- Carries one sprung drive wheel of an indoor delivery robot, and moves 15 mm up and down from mid travel.
- Origin: on the axle, in this part's middle plane. x runs outward along the axle, y towards the guide, z up.
- Hub shaft: 17 mm, fixed, with a flat 7 below its axis from x −21 to 21. A separate cap presses on the flat from below, by four M6 screws at x ±13, y ±15.
- Guide carriage: face at y 24, centre at z 52.5, width 34 ± 0.08 along x, four M4 threads at 26 × 26. It sets the wheel's direction.
- Coil spring: 28 outside, on the z axis, foot at z 28.5, up to 244 N.
- Rubber stops: 15 mm, on the z axis, ending at z 43.5; 10 mm, at y −40, top at z 13.5.
- Load: 360 N upward at x 50; 15 N m about the axle.
- The wheel's hub turns beyond x 24.
- 6,000 a year, for dry interiors.

Seen along the axle, everything this part needs fits one outline: a block for the shaft, a wall for the carriage and a nose for the lower stop. So it is an extrusion in 6063-T6, sawn 42 mm long and then machined.

The shaft lies in a 17 mm seat that is open below. The foot ends 6 mm under the axis, 1 mm short of the cap, so the screws squeeze the shaft and not the block. Their M6 threads are 16 deep.

The carriage sits in a milled seat 1.5 deep and 34.2 wide. It is pushed against one shoulder, which takes up its width tolerance and keeps the wheel straight. The wall behind it is 8 mm thick.

A pocket 29 wide and 6 deep holds the spring's foot. The nose, 6 thick, reaches to y −46 with its underside level with the pocket's floor. Each stop therefore meets the part after 15 mm.

CAD program (CadQuery, mm):

```python
"""Wheel slider. Here z is measured from the floor, so the axle lies at z = 82.5."""

import math
import cadquery as cq

CLEAR = {3: 3.4, 4: 4.5, 5: 5.5, 6: 6.6, 8: 9}  # clearance holes, ISO 273
CASTOR_H = 81
BOTTOM_T = 5
SPACER_H = 100
DECK_T = 4
BOTTOM = CASTOR_H + BOTTOM_T  # upper faces of the robot's bottom plate and of the deck above it
DECK = BOTTOM + SPACER_H + DECK_T
WHEEL_D = 165
TRAVEL = 15
AXLE_Z = WHEEL_D / 2
SLIDER_W = 42
SLIDER_HALF = 24
SLIDER_WALL = 8
SLIDER_NOSE = 6
GUIDE_H = 28
GUIDE_BLOCK, GUIDE_HOLES = (61.4, 34), 26
GUIDE_Y = SLIDER_HALF + GUIDE_H
GUIDE_Z = 135
GUIDE_SEAT = 1.5
GUIDE_BLOCK_PLAY = 0.2  # the carriage's width scatters by 0.08 each way; it is pushed against one shoulder of its seat as it is screwed
CLAMP_HOLES = (26, 30)
SHAFT_FLAT = 7
DROOP_Y = -40
DROOP_BUFFER = (10, 10)
SPRING_FOOT = BOTTOM + DROOP_BUFFER[1] + TRAVEL
SPRING_D = 28
INNER_BEARING = (17, 35, 10)


def slope(degrees):
    return math.tan(math.radians(degrees))


def tapped(d, depth, z, way):
    """A blind tapped hole on the axis, with the tap drill's run-out and point."""
    core = {3: 2.5, 4: 3.3, 5: 4.2, 6: 5, 8: 6.8}[d] / 2
    run = depth + 5 * (d / 2 - core) + 0.5
    profile = [(0, z), (d / 2, z), (d / 2, z + way * depth), (core, z + way * depth), (core, z + way * run), (0, z + way * (run + core * slope(20)))]
    return cq.Workplane("XZ").polyline(profile).close().revolve(360, (0, 0, 0), (0, 1, 0))


CAP_TOP = AXLE_Z - SHAFT_FLAT
SLIDER_FOOT, SLIDER_THREAD = CAP_TOP + 1, 16  # the foot stands off the cap, so that the cap squeezes the shaft; its screws take 5 N m
SLIDER_TOP, SPRING_POCKET = GUIDE_Z + GUIDE_HOLES / 2 + 6, SPRING_D + 1


def slider_section():
    """The slider's extrusion, seen along the axle: a block for shaft and spring, a wall for the carriage, and a nose for the droop buffer."""
    back, wall, shoulder, tip = SLIDER_HALF + GUIDE_SEAT, SLIDER_HALF - SLIDER_WALL, SPRING_FOOT + SLIDER_NOSE, DROOP_Y - 6
    return [
        (-SLIDER_HALF, SLIDER_FOOT),
        (back, SLIDER_FOOT),
        (back, SLIDER_TOP),
        (wall, SLIDER_TOP),
        (wall, shoulder),
        (tip, shoulder),
        (tip, SPRING_FOOT),
        (-SLIDER_HALF, SPRING_FOOT),
    ]


def make_wheel_slider():
    slider = (
        cq.Workplane("YZ")
        .polyline(slider_section())
        .close()
        .extrude(SLIDER_W / 2, both=True)
        .edges("|X and (not <Z)")
        .fillet(0.5)
    )

    # the carriage's seat
    seat = cq.Workplane("XY", origin=(0, SLIDER_HALF, 0)).box(
        GUIDE_BLOCK[1] + GUIDE_BLOCK_PLAY, GUIDE_H, DECK, centered=(True, False, False)
    )
    block_screws = (
        cq.Workplane("XZ", origin=(0, 0, GUIDE_Z))
        .rarray(GUIDE_HOLES, GUIDE_HOLES, 2, 2)
        .circle(CLEAR[4] / 2)
        .extrude(-GUIDE_Y)
    )
    spring_pocket = (
        cq.Workplane("XY", origin=(0, 0, SPRING_FOOT))
        .circle(SPRING_POCKET / 2)
        .extrude(SLIDER_NOSE)
    )

    # the hub shaft's seat
    shaft_seat = (
        cq.Workplane("YZ")
        .center(0, AXLE_Z - 15)
        .slot2D(30 + INNER_BEARING[0], INNER_BEARING[0], 90)
        .extrude(SLIDER_W, both=True)
    )

    slider = slider.cut(seat).cut(block_screws).cut(spring_pocket).cut(shaft_seat)

    thread = tapped(6, SLIDER_THREAD, SLIDER_FOOT, 1)
    for x in (CLAMP_HOLES[0] / 2, -CLAMP_HOLES[0] / 2):
        for y in (CLAMP_HOLES[1] / 2, -CLAMP_HOLES[1] / 2):
            slider = slider.cut(thread.translate((x, y, 0)))
    return slider


result = make_wheel_slider()
```
